This deck closes the electronics bay of a waiter robot and carries a 0.65 kg row of switchgear on a rail. With x from the centre plane and y rearward from the neck's axis, it is clamped between four M8 posts and the figure's steel foot plate at (±120, -110) and (±140, 45), takes M4 screws for a trim band at (±164, 67), (±177, -40) and (0, -207) and for the rail at (±88, 102), and passes cable bundles of up to 15 mm at (0, -25), (±95, -25) and (±114, 82). Below it, two M8 screws with 13 mm heads at (±112, 107) and the recording plug, at (68, -157), of a warm 150 x 84 mm board centred on (0, -163) must stay in reach, and a cover whose opening runs 188 mm to each side, 218 mm forward and 160 mm back, with 150 mm corners, must lift past it; 200 a year.

The figure's weight goes from foot plate to posts straight through the clamped spots, so the deck itself carries little more than switchgear and trim. A flat sheet of 3 mm 5052 aluminium is enough. It is laser-cut, so all the openings come in one operation.

The outline follows the cover's opening 3 mm inside it: 185 mm to each side, 215 mm forward and 157 mm back. That still leaves about 8 mm from the centres of the trim screws to the edge.

M4 clinch nuts sit in seven of the holes, because 3 mm of aluminium is thin for threads that are undone at service. Cable holes are 20 mm, for grommets with a 15 mm bore. Two 15 mm holes let a key, and the 13 mm screw heads, through. A slot of 150 x 44 mm over the board lets warm air rise and gives access to the recording plug.

The model, in CadQuery:

```python
"""Top deck."""

import cadquery as cq

LEFT = 1
RIGHT = -1
SIDES = (LEFT, RIGHT)
CLEAR = {3: 3.4, 4: 4.5, 5: 5.5, 6: 6.6, 8: 9}  # clearance holes, ISO 273 medium
CLINCH = {3: (4.2, 6.3, 1.5), 4: (5.4, 7.9, 2), 5: (6.4, 8.7, 2), 6: (8.7, 11, 4)}  # self-clinching nuts: hole, body, height
HEM_SCREWS = [(164, 67), (177, -40), (0, -207), (-177, -40), (-164, 67)]
DECK_T = 3
TOP = (185, 215, 157, 150, 150)
FRONT_POSTS, REAR_POSTS = [(120, -110), (-120, -110)], [(140, 45), (-140, 45)]
POSTS = FRONT_POSTS + REAR_POSTS
HOLDER_KEY_HOLE = 15
HOLDER_POSTS = [(112, 107), (-112, 107)]
GROMMET_HOLE = 20
MIDDLE_LEADS = [(0, -32), (100, -168), (-100, -168), (114, 82), (-114, 82)]
TOP_LEADS = [(0, -25), (95, -25), (-95, -25), *MIDDLE_LEADS[3:]]
RAIL_Y = 102
RAIL_SCREWS = 176
MAIN_AT = (0, -163)


def deck_plate(wide, front, back, front_r, back_r):
    return (
        cq.Workplane("XY")
        .center(0, (back - front) / 2)
        .rect(2 * wide, front + back)
        .extrude(DECK_T)
        .edges("|Z and <Y")
        .fillet(front_r)
        .edges("|Z and >Y")
        .fillet(back_r)
    )


RAIL_HOLES = [(s * RAIL_SCREWS / 2, RAIL_Y) for s in SIDES]

deck = (
    deck_plate(*TOP)
    .copyWorkplane(cq.Workplane("XY", origin=(0, 0, DECK_T)))
    .pushPoints(POSTS)
    .hole(CLEAR[8])
    .pushPoints(HOLDER_POSTS)
    .hole(HOLDER_KEY_HOLE)
    .pushPoints(TOP_LEADS)
    .hole(GROMMET_HOLE)
    .pushPoints([*HEM_SCREWS, *RAIL_HOLES])
    .hole(CLINCH[4][0])
    .pushPoints([MAIN_AT])  # lets the board's warm air rise, and a hand reach the recording plug
    .slot2D(150, 44)
    .cutThruAll()
)

result = deck
```
